Two gearmotors in a pallet shuttle turn its lifting cranks. One part must carry both, 34 mm inboard of the chassis side plate. Positions are y/z in mm: along the lane from the shuttle's middle, and up from the rail.

- Motors on the inboard face at ±118.75/65: 8.5 kg each, pilot Ø56, four M8 on Ø76 at 45°, reaction 180 N·m.
- Their pinions run in bearings in the side plate and must line up with them.
- Four pillars to the side plate, with Ø12 spigots 6 long: −55/28, 55/102, 55/28, −55/102.
- Gears Ø100 at ±190/65 turn 3 mm from the outboard face; their Ø50 hubs cross this part's plane.
- Four switch tails end 18 mm or more outboard, at ±11/66 and ±33/66. Their leads need M4 clips at y 75 and 145.
- Floor at z 14. The hatch, underside z 140, may sag 1 mm under a 1,000 N knee, then needs support near y −70.
- 200 a year.

Alignment with the side plate's bearings rules this part. It is 12 mm S355 plate, laser-cut, with both motor registers and the pillar holes then machined in one set-up. Two diagonal pillar holes are Ø12 and locate. The other two are Ø12.5, so four spigots don't fight each other.

The motor screws are countersunk, because a standing head would meet the gears 3 mm away. The plate ends at y = ±160, 5 mm short of the gear hubs. Its lower edge is at z = 15, clear of the floor, so the pillars alone decide where it sits.

Most of the top edge lies at z = 114 and takes the clips' threads. A horn 40 mm wide rises at y = −70 to z = 139 and catches the hatch after 1 mm. A 76 × 56 mm window in the middle keeps the switch tails within reach.

CAD program (OpenSCAD, mm):

```openscad
// Lift bulkhead. Carries both crank gearmotors on z = PLATE, its inboard face.
//
// x runs along the lane (the brief's y), y up from the rail (the brief's z); z = 0 is the outboard face.

$fn = 96;
eps = 0.01;

M4_PITCH = 0.7;  // ISO 261 coarse thread
M8_CLEAR = 9;  // ISO 273 clearance hole
SINK = 2.24;  // ISO 10642 head, in diameters

WHEEL_D = 130;
AXLE_Z = WHEEL_D / 2;  // cross axles and crank shafts
PLATE = 12;  // face plates, side plates and bulkheads
FLOOR_Z = 14;
DIP_Z = 137;
FASCIA_T = 3;
COVER_Z = DIP_Z + FASCIA_T;
HATCH_REST_Z = COVER_Z - 1;
LIFT_MOTOR_PILOT = 56;
LIFT_MOTOR_PCD = 76;
INNER_SHAFT_Y = 190;
GEAR_MODULE = 2.5;
CRANK_GEAR_TEETH = 38;
LIFT_PINION_TEETH = 19;
LIFT_MOTOR_Y = INNER_SHAFT_Y - GEAR_MODULE * (CRANK_GEAR_TEETH + LIFT_PINION_TEETH) / 2;
LIFT_BULKHEAD_Y = 160;
LIFT_BULKHEAD_Z = [FLOOR_Z + 1, 114];
LIFT_BULKHEAD_REST = [-70, 40];  // place and width of the horn under the hatch
PILLAR_SPIGOT_D = 12;
// two stand in bored holes and line the motors up with the pinions' bearings
LOCATING_PILLARS = [[-55, 28], [55, 102]];
PLAIN_PILLARS = [[55, 28], [-55, 102]];
BUNDLE_CLIPS = [75, 145];
PILLAR_CLEAR = PILLAR_SPIGOT_D + 0.5;
BUNDLE_TAP = 8;

module rounded_rectangle(size, r) {
    offset(r) square([size[0] - 2 * r, size[1] - 2 * r], center = true);
}

module holes(d, points) {
    for (p = points) translate(p) circle(d = d);
}

// A blind thread, drilled two pitches deeper; z points out of the face.
module tapped(d, pitch, depth) {
    drill_depth = depth + 2 * pitch;
    translate([0, 0, -depth]) cylinder(d = d, h = depth + eps);
    translate([0, 0, -drill_depth]) cylinder(d = d - pitch, h = drill_depth + eps);
}

// A countersunk screw hole through the plate, its head at z = 0.
module sunk(d, clear) {
    head_r = SINK * d / 2;
    translate([0, 0, -eps]) {
        cylinder(d = clear, h = PLATE + 2 * eps);
        cylinder(r1 = head_r + eps, r2 = clear / 2, h = head_r - clear / 2 + eps);
    }
}

module profile() {
    difference() {
        union() {
            translate([0, (LIFT_BULKHEAD_Z[0] + LIFT_BULKHEAD_Z[1]) / 2])
                rounded_rectangle([2 * LIFT_BULKHEAD_Y, LIFT_BULKHEAD_Z[1] - LIFT_BULKHEAD_Z[0]], 5);
            translate([LIFT_BULKHEAD_REST[0], (HATCH_REST_Z + AXLE_Z) / 2])
                rounded_rectangle([LIFT_BULKHEAD_REST[1], HATCH_REST_Z - AXLE_Z], 5);
        }
        translate([0, AXLE_Z + 3]) rounded_rectangle([76, 56], 10);
        holes(PILLAR_SPIGOT_D, LOCATING_PILLARS);
        holes(PILLAR_CLEAR, PLAIN_PILLARS);
        holes(LIFT_MOTOR_PILOT, [for (side = [-1, 1]) [side * LIFT_MOTOR_Y, AXLE_Z]]);
    }
}

difference() {
    linear_extrude(PLATE) profile();

    for (y = BUNDLE_CLIPS)
        translate([y, LIFT_BULKHEAD_Z[1], PLATE / 2])
            rotate([-90, 0, 0])
                tapped(4, M4_PITCH, BUNDLE_TAP);

    for (side = [-1, 1], a = [45:90:315])
        translate([side * LIFT_MOTOR_Y, AXLE_Z, 0])
            rotate([0, 0, a])
                translate([LIFT_MOTOR_PCD / 2, 0, 0])
                    sunk(8, M8_CLEAR);
}
```
